A soft, uncured tyre lies on this top, and gripping fingers rise through it. Datum: frame centre, x across, y to the rear.

- Tyre axis at (0, -80). Its flat underside runs from radius 225 to 265 mm. Open fingers reach radius 238 mm.
- Support: 80 mm rails centred on y = -420, y = 380 and x = ±540, each with M8 slot nuts 20 mm either side of its centreline. Two 120 mm legs at (±520, -400) end under the top, with M8 threads at 40 mm pitch.
- Two 120 mm columns pass through at (±520, 400).
- Two lift cylinders hang below at (±395, -80), each by four M8 on a 56.5 mm square, and push or pull with up to 1,870 N. A 5 mm spacer between each cylinder and the top takes the cylinder's 4 mm centring spigot.
- Tyre load 300 N. Nothing may snag the rubber.
- Two a year.

The opening is the tightest choice: wider than the fingers' 476 mm, yet small enough to carry the tyre. At 480 mm it clears the fingers by 2 mm a side and leaves a 25 mm wide ring under the bead.

The soft bead lies right across the opening's rim, where a square edge can cut or snag it. So the top edges of the opening and of the outline have a 2 mm radius, which leaves 23 mm of the ring under the bead flat.

The cylinders set the thickness. Each loads the plate with up to 1,870 N at 125 mm from the nearest screw row: 234 N m. Spread over about 325 mm of 10 mm plate, that is roughly 43 MPa, well within 5052-H32.

The plate is 1,160 × 880 mm, laser-cut, and its top edges are then rounded with a router. Its rear corners are notched with 1 mm of clearance round the columns, so it can be lowered between them.

All 82 holes are countersunk for M8, so no head stands up to catch the rubber: 60 along the rails at 96 mm pitch, 14 into the legs and 8 for the cylinders.

The model, in FreeCAD:

```python
"""Table."""

import FreeCAD as App
import Part
from FreeCAD import Vector

SIDES = (-1, 1)
CLEAR = {4: 4.5, 5: 5.5, 6: 6.6, 8: 9, 10: 11, 12: 13.5}  # ISO 273 medium
SINK_D = 18  # countersink for ISO 10642 M8
CELL = 40
CORNER_R = 4
POST = 120
TOP_RAIL = 80
FRAME_W = 1160
TABLE_D = 920
TABLE_T = 10
POST_X = (FRAME_W - POST) / 2
POST_Y = (TABLE_D - POST) / 2
SPAN_Y = TABLE_D - 2 * POST
AXIS_Y = -80  # the tyre's axis
TABLE_BACK = SPAN_Y / 2 + TOP_RAIL
TABLE_HOLE_D = 480
TABLE_EDGE_R = 2  # a square edge would snag the soft rubber
TABLE_PITCH = 96
CYL_GRID = 56.5
LOWER_X = 395


def grid(dx, dy):
    return [(sx * dx / 2, sy * dy / 2) for sx in SIDES for sy in SIDES]


LEG_TOP = [(x, y) for x in (-CELL, 0, CELL) for y in (-CELL, 0, CELL) if (x, y) not in ((0, 0), (0, -CELL))]
TABLE_ROWS = [TABLE_PITCH * k for k in range(-4, 5)]
FRONT_SCREWS, BACK_SCREWS = ([(x, y + s * CELL / 2) for x in TABLE_ROWS for s in SIDES] for y in (TOP_RAIL / 2 - TABLE_D / 2, TABLE_BACK - TOP_RAIL / 2))
SIDE_SCREWS = {side: [(side * (FRAME_W - TOP_RAIL + s * CELL) / 2, CELL - POST_Y + TABLE_PITCH * k) for k in range(1, 7) for s in SIDES] for side in SIDES}
LEG_SCREWS = [(side * (POST_X - x), y - POST_Y) for side in SIDES for x, y in LEG_TOP]
CYL_HOLES = grid(CYL_GRID, CYL_GRID)
LOWER_CYL_SCREWS = [(side * LOWER_X + x, AXIS_Y + y) for side in SIDES for x, y in CYL_HOLES]
RAIL_SCREWS = FRONT_SCREWS + BACK_SCREWS + SIDE_SCREWS[-1] + SIDE_SCREWS[1]
TABLE_HOLES = RAIL_SCREWS + LEG_SCREWS + LOWER_CYL_SCREWS

table = Part.makeBox(FRAME_W, TABLE_BACK + TABLE_D / 2, TABLE_T, Vector(-FRAME_W / 2, -TABLE_D / 2, 0))
notch = POST + 2
for side in SIDES:
    corner = Vector(side * POST_X - notch / 2, POST_Y - notch / 2, -1)
    table = table.cut(Part.makeBox(notch, notch, TABLE_T + 2, corner))
table = table.makeFillet(CORNER_R, [e for e in table.Edges if e.BoundBox.ZLength > TABLE_T / 2])
table = table.cut(Part.makeCylinder(TABLE_HOLE_D / 2, TABLE_T + 2, Vector(0, AXIS_Y, -1)))
top_edges = [e for e in table.Edges if e.CenterOfMass.z > TABLE_T - 0.01]
table = table.makeFillet(TABLE_EDGE_R, top_edges)  # the opening and the outline

sink_depth = (SINK_D - CLEAR[8]) / 2  # 90 degree countersink
shank = Part.makeCylinder(CLEAR[8] / 2, TABLE_T - sink_depth + 1, Vector(0, 0, -1))
sink = Part.makeCone(CLEAR[8] / 2, SINK_D / 2, sink_depth, Vector(0, 0, TABLE_T - sink_depth))
screw_hole = shank.fuse(sink)
table = table.cut([screw_hole.translated(Vector(x, y, 0)) for x, y in TABLE_HOLES])

result = table
Part.show(result)
```
